The fan hood of a wafer sorter lifts off for filter changes. This is one of its two end walls; it joins a fan plate and two long walls permanently.

Measure up from the band on which the hood rests, inward from the cabinet's end face, and sideways from the middle.

- Band: its top runs from 17 to 42 in. Below that its face leans outward by 17 in 89. M4 threads are 26 in, at ±167 and, on the corner joints, ±275.5.
- Fan plate: edge 146 in, 487 wide, 151 to 153 up. A prefilter on it reaches 173 up and must be enclosed.
- Long walls: their slopes start 38 in from their own faces and end 58 in, at 146 up.
- Two bow handles with M5 threads 110 apart, centred at ±152. The hood weighs about 20 kg.

Rain is no concern; wiping with alcohol and water is. 80 a year.

One sheet forms the whole wall, so the only seams are those to the fan plate and the long walls. It is 1.5 mm DC01, laser-cut and folded, and powder-coated after the hood is welded.

From below it has four parts:
- A lip hangs 8 down outside the band and keeps the hood in place. The band leans outward, so a lip of 21 would touch it.
- A level eave, 13 to 38 in, rests on the band and takes the thumb screws. The two at the corners pass on the joint, half in each wall.
- A slope rises from 38 in to 146 in, and narrows from 527 to 487 to meet the long walls.
- An upright collar meets the fan plate's edge and ends 178 up, 5 above the prefilter.

The handles sit 86 up the slope, on 5.5 mm holes. Each lifts about 20 x 9.81/4 = 49 N.

The lip stands 13 in. Its foot clears the band by 17 - 8 x 17/89 - 13 = 2.5, and the coats on both take about 0.15 of that, which leaves about 2.3 a side. A welded hood over a metre long can come out 1 short; with its lip at 15 in, which clears by only 0.5 before coating, it would then jam before its eave is down. A hood 1 short also has its thumb holes 0.5 off at each end, where 4.5 mm holes would give M4 screws only 0.25. They are 6 mm, which gives 1 and still lies under the screws' 9 mm heads. The long walls' designer is asked for the same: lip 13 in, thumb holes 6 mm. No wall may be made before the long ones have both: with their lips at 15 in, the lips would not meet at the corners, and the hood could still jam on its long sides.

The model, in CadQuery:

```python
"""Hood short side. About the foot of its slope, which lies flat."""

from math import degrees, tan
import cadquery as cq

Y = cq.Vector(0, 1, 0)
CLEARANCE_D = {4: 4.5, 5: 5.5}


def about(half, middle=0):
    return middle - half, middle + half


DEPTH = 650
CELL = 45
HOOD_DEPTH = DEPTH - CELL - 2
HOOD_Y = HOOD_DEPTH / 2
BAND_TOP_Z = 1784
HOOD_T, LIP_IN, LIP_DROP, EAVE_IN, HOOD_KNEE_Z, HOOD_TOP_Z = 1.5, 13, 8, 38, 1930, 1962
COLLAR_IN_X, COLLAR_IN_Y = 146, 58
THUMB_IN, THUMB_Y, THUMB_HOLE_D = 26, about(167), 6  # wide for M4, as the welded hood may come out short
HANDLE_SPAN = 110
HANDLE_Y = about(152)
HANDLE_UP = 86
HANDLE_D = 5
HIP_WAY = cq.Vector(COLLAR_IN_X - EAVE_IN, 0, HOOD_KNEE_Z - BAND_TOP_Z).normalized()
HIP_OUT = HIP_WAY.cross(Y)
HIP = cq.Location(cq.Plane(origin=(EAVE_IN, 0, BAND_TOP_Z), xDir=Y, normal=HIP_OUT))


def hood_side(collar_in, half, end_collar_in):
    """Lip, eave, slope and collar in one sheet. Its ends are cut square, so that its inner edges meet the neighbours' in an open corner for the weld."""
    heights = (BAND_TOP_Z - LIP_DROP, BAND_TOP_Z, BAND_TOP_Z, HOOD_KNEE_Z, HOOD_TOP_Z)
    insets = (LIP_IN, LIP_IN, EAVE_IN, collar_in, collar_in)
    points = [cq.Vector(x, 0, z) for x, z in zip(insets, heights)]
    halves = [half - inset for inset in (LIP_IN, LIP_IN, EAVE_IN, end_collar_in, end_collar_in)]
    ways = [(b - a).normalized() for a, b in zip(points, points[1:])]
    outs = [way.cross(Y) for way in ways]
    angles = [a.getAngle(b) for a, b in zip(ways, ways[1:])]
    setbacks = [0, *[r * HOOD_T * tan(angle / 2) for r, angle in zip((1, 2, 2), angles)], 0]

    # Where each flat starts and ends along its way, with its half widths there
    flats = []
    for k in range(len(ways)):
        length = (points[k + 1] - points[k]).Length
        flats.append([
            (s, halves[k] + (halves[k + 1] - halves[k]) * s / length)
            for s in (setbacks[k], length - setbacks[k + 1])
        ])

    hood = cq.Workplane("XY")
    for k, ((a, half_a), (b, half_b)) in enumerate(flats):
        flat = (
            cq.Workplane(cq.Plane(origin=points[k], xDir=ways[k], normal=outs[k]))
            .polyline([(a, -half_a), (a, half_a), (b, half_b), (b, -half_b)])
            .close()
            .extrude(HOOD_T)
        )
        hood = hood.union(flat)
        if k < len(angles):
            width = min(half_b, flats[k + 1][0][1])
            # The lip bends inward, the other two bend outward
            centre, turn = (-HOOD_T, 1) if outs[k + 1].dot(ways[k]) > 0 else (2 * HOOD_T, -1)
            bend = (
                cq.Workplane(cq.Plane(origin=points[k] + ways[k] * b, xDir=Y, normal=ways[k]))
                .center(0, HOOD_T / 2)
                .rect(2 * width, HOOD_T)
                .revolve(degrees(angles[k]), (0, centre - HOOD_T / 2), (turn, centre - HOOD_T / 2))
            )
            hood = hood.union(bend)

    thumb_holes = (
        cq.Workplane("XY", origin=(THUMB_IN, 0, BAND_TOP_Z))
        .pushPoints([(0, y) for y in (*THUMB_Y, *about(HOOD_Y - THUMB_IN))])
        .circle(THUMB_HOLE_D / 2)
        .extrude(HOOD_T)
    )
    return hood.cut(thumb_holes)


side = hood_side(COLLAR_IN_X, HOOD_Y, COLLAR_IN_Y).val().moved(HIP.inverse)

handle_holes = (
    cq.Workplane("XY")
    .pushPoints([(x, -HANDLE_UP) for along in HANDLE_Y for x in about(HANDLE_SPAN / 2, along)])
    .circle(CLEARANCE_D[HANDLE_D] / 2)
    .extrude(HOOD_T)
)

result = cq.Workplane(obj=side).cut(handle_holes)
```
